All the radio parts at the tail of a micro quadcopter sit on one piece, which must give way in a crash and not snap an antenna. 1,500 a year; modest tooling is allowed.

Datum: craft centre, arm plate's underside; y to the tail, z up.
- Cross spacer, 3.5 mm round, at y 30.4, z 21.8, between ears 16.4 mm apart.
- Tail bar, 4 mm square, centred on y 28.75, z 4, between posts 18.8 mm apart.
- Receiver, 11.2 x 21.5 x 3.2 mm: front end at y 9.3, underside at z 28.3, banded on. The bridge's top below it is at z 26.8.
- Receiver antenna, 1.8 mm, crosswise at y 33.4, z 24.6, with a hub 2.6 mm thick and its lead upward.
- Two video antennas, 2.3 x 11 mm, 7 mm apart, rising to the rear at 47 degrees.
- Two 1.8 mm battery leads leave to the rear low on one side; a tug must not reach their solder.

Something that grips antennas and bends with them has to be soft, so I mould it in TPU. A mould also repeats the bores that do the gripping. It parts between body and leg, and a slide forms the slanted nozzles.

A sleeve on the cross spacer carries the piece. A leg reaches down and straddles the tail bar with 0.3 mm of play, which keeps the body from turning on the spacer. The battery leads are pushed sideways into the same leg, past a 1.2 mm neck into 1.5 mm holes, so a tug ends at the bar.

The video antennas sit in bores of 1.9 mm, 0.4 mm under their size, each with a floor. Slits of 1.3 mm let their leads be laid in from the side. The crosswise antenna's hub snaps into a 2.2 mm bore through a slit above it.

On top, a shelf 1.1 mm thick carries the receiver, and its front edge rests on the bridge.

The model, in build123d:

```python
"""Antenna holder."""

import math
from build123d import *

ON_BASE = (Align.CENTER, Align.CENTER, Align.MIN)
FROM_TOP = (Align.CENTER, Align.CENTER, Align.MAX)
SIDES = (-1, 1)
PLATE_T = 2.0
TAIL_Y = 31.0
EAR_X = 8.2
POST_FRONT = 26.5
SPACER_AT = (30.4, 21.8)
SPACER_D = 3.5
TAIL_BAR = 4.0
TAIL_BAR_AT = ((POST_FRONT + TAIL_Y) / 2, PLATE_T + TAIL_BAR / 2)
BRIDGE_T, BRIDGE_Z = 1.0, 25.8
BRIDGE_TOP = BRIDGE_Z + BRIDGE_T
RX_L = 21.5
RX_Y = 9.3
RX_Z = 28.3
SHELF_T, SHELF_Y = 1.1, 16.0
DIPOLE_AT = (33.4, 24.6)
DIPOLE_HUB = (2.6, 5.0)
WHIP_TIP, WHIP_X, WHIP_D, WHIP_L, WHIP_ANGLE = (44.8, 30.6), 3.5, 2.3, 11.0, 47
NOZZLE_D, NOZZLE_TOP_D, NOZZLE_FOOT, NOZZLE_TOP = 4.0, 3.7, 2.6, 5.2
HOLDER_W, HOLDER_WALL, HOLDER_PLAY, HOLDER_GRIP, HOLDER_SLIT, SLIT_L = 11.2, 1.2, 0.3, 0.4, 1.3, 7.0
LEAD_D, LEAD_GRIP_X, LEAD_GRIP_Z, LEAD_PINCH = 1.8, -6.8, (11.8, 9.0), 0.6
LEG_X, LEG_Y, LEG_HEEL, LEG_FOOT, LEG_KNEE = -8.8, 28.5, 1.8, 4.0, 15.5


def polar(radius, angle, centre=(0, 0)):
    return centre[0] + radius * math.cos(math.radians(angle)), centre[1] + radius * math.sin(math.radians(angle))


def outline(points):
    """A face through corners (u, v) or (u, v, radius)."""
    corners = [Vector(p[0], p[1]) for p in points]
    if sum(a.X * b.Y - b.X * a.Y for a, b in zip(corners, corners[1:] + corners[:1])) < 0:
        return outline(points[::-1])
    stops, edges = [], []
    for k, (here, point) in enumerate(zip(corners, points)):
        radius = point[2] if len(point) > 2 else 0
        back, ahead = (corners[k - 1] - here).normalized(), (corners[(k + 1) % len(corners)] - here).normalized()
        half = math.radians(back.get_angle(ahead)) / 2
        stops.append((here + back * (radius / math.tan(half)), here + ahead * (radius / math.tan(half))))
        if radius:
            edges.append(Edge.make_three_point_arc(stops[k][0], here + (back + ahead).normalized() * (radius / math.sin(half) - radius), stops[k][1]))
    edges += [Edge.make_line(a[1], b[0]) for a, b in zip(stops, stops[1:] + stops[:1])]
    return Face(Wire(edges))


def turned(profile):
    """A half section (radius, z), standing in the XZ plane to be revolved."""
    return Plane.XZ * outline(profile)


def whip_plane(side):
    """At the foot of an upright antenna, with z along it."""
    return Plane(origin=(side * WHIP_X, *polar(-WHIP_L, WHIP_ANGLE, WHIP_TIP)), x_dir=(1, 0, 0), z_dir=(0, *polar(1, WHIP_ANGLE)))


def by_whip(along, across):
    """A point (y, z) given from the foot of an upright antenna."""
    return polar(across, WHIP_ANGLE + 90, polar(along - WHIP_L, WHIP_ANGLE, WHIP_TIP))


def whip_ways():
    """The bores for the upright antennas, each with a floor, and slit so that the lead is laid in from the side."""
    width = HOLDER_W / 2 - WHIP_X + HOLDER_SLIT / 2
    with BuildPart(mode=Mode.PRIVATE) as ways:
        for s in SIDES:
            with Locations(whip_plane(s)):
                Cylinder((WHIP_D - HOLDER_GRIP) / 2, NOZZLE_TOP, align=ON_BASE)
                with Locations((s * (width - HOLDER_SLIT) / 2, 0, NOZZLE_TOP)):
                    Box(width, HOLDER_SLIT, NOZZLE_TOP + SLIT_L, align=FROM_TOP)
    return ways.part


def lead_grips():
    """Two holes through the leg, into which the battery leads are pushed from the side, past a neck."""
    with BuildPart(mode=Mode.PRIVATE) as grips:
        with BuildSketch(Plane.XZ.offset(-LEG_Y)):
            with Locations(*[(LEAD_GRIP_X, height) for height in LEAD_GRIP_Z]):
                Circle((LEAD_D - LEAD_PINCH / 2) / 2)
                Rectangle(-LEAD_GRIP_X - HOLDER_W / 2, LEAD_D - LEAD_PINCH, align=(Align.MIN, Align.CENTER))
        extrude(amount=LEG_Y - TAIL_BAR_AT[0] - TAIL_BAR / 2 - HOLDER_PLAY - LEG_HEEL)
    return grips.part


(y, z), sleeve = SPACER_AT, (SPACER_D + HOLDER_PLAY) / 2 + HOLDER_WALL
shelf_low, back, rim = RX_Z - SHELF_T, RX_Y + RX_L + HOLDER_WALL, NOZZLE_D / 2 + 0.1
bar_front, bar_back = (TAIL_BAR_AT[0] + s * (TAIL_BAR / 2 + HOLDER_PLAY) for s in SIDES)
bar_top, crown = PLATE_T + TAIL_BAR + HOLDER_PLAY, by_whip(NOZZLE_FOOT, rim + HOLDER_SLIT)
side = Plane.YZ.offset(-HOLDER_W / 2)
with BuildPart() as holder:
    # Shelf for the receiver, cradle for the dipole and block for the upright antennas
    with BuildSketch(side):
        add(outline([(SHELF_Y, RX_Z), (SHELF_Y, BRIDGE_TOP), (SHELF_Y + 1.4, BRIDGE_TOP), (SHELF_Y + 1.4, shelf_low), (y - sleeve, shelf_low, 1), (y - sleeve, z - sleeve, sleeve),
                     (y + sleeve, z - sleeve, 2), by_whip(-HOLDER_WALL, 0), by_whip(-HOLDER_WALL, -rim), by_whip(NOZZLE_FOOT, -rim), crown, (back, crown[1]), (back, RX_Z)]))
    extrude(amount=HOLDER_W)
    # Leg that straddles the tail bar, which takes the pull of the battery leads
    with BuildSketch(side):
        add(outline([(LEG_Y, LEG_KNEE), (LEG_Y, bar_top + HOLDER_WALL), (bar_front - LEG_HEEL, bar_top + HOLDER_WALL, 0.5), (bar_front - LEG_HEEL, LEG_FOOT), (bar_front - 0.4, LEG_FOOT),
                     (bar_front, LEG_FOOT + 0.5), (bar_front, bar_top), (bar_back, bar_top), (bar_back, LEG_FOOT + 0.5), (bar_back + 0.4, LEG_FOOT),
                     (bar_back + LEG_HEEL, LEG_FOOT), (bar_back + LEG_HEEL, LEG_KNEE)]))
    extrude(amount=LEG_X + HOLDER_W / 2)
    with BuildSketch(side):
        add(outline([(LEG_Y, LEG_KNEE), (bar_back + LEG_HEEL, LEG_KNEE), (bar_back + LEG_HEEL, z), (LEG_Y, z)]))
    extrude(amount=HOLDER_W / 2 + HOLDER_PLAY - EAR_X)
    add(lead_grips(), mode=Mode.SUBTRACT)
    # Sleeve on the spacer, from ear to ear
    with BuildSketch(Plane.YZ):
        with Locations(SPACER_AT):
            Circle(sleeve - 0.2)
    extrude(amount=EAR_X - HOLDER_PLAY / 2, both=True)
    # Nozzles with rounded lips
    for s in SIDES:
        revolve(whip_plane(s).location * turned([(0, NOZZLE_FOOT), (NOZZLE_D / 2, NOZZLE_FOOT), (NOZZLE_TOP_D / 2, NOZZLE_TOP, 0.6), (0, NOZZLE_TOP)]),
                axis=Axis(whip_plane(s).origin, whip_plane(s).z_dir))
    add(whip_ways(), mode=Mode.SUBTRACT)
    with BuildSketch(Plane.YZ):
        with Locations(SPACER_AT):
            Circle((SPACER_D + HOLDER_PLAY) / 2)
        # The dipole's hub snaps in through a slit, its lead upward
        with Locations(DIPOLE_AT):
            Circle((DIPOLE_HUB[0] - HOLDER_GRIP) / 2)
            Rectangle(HOLDER_SLIT, 3, align=(Align.CENTER, Align.MIN))
    extrude(amount=HOLDER_W, both=True, mode=Mode.SUBTRACT)

result = holder.part
```
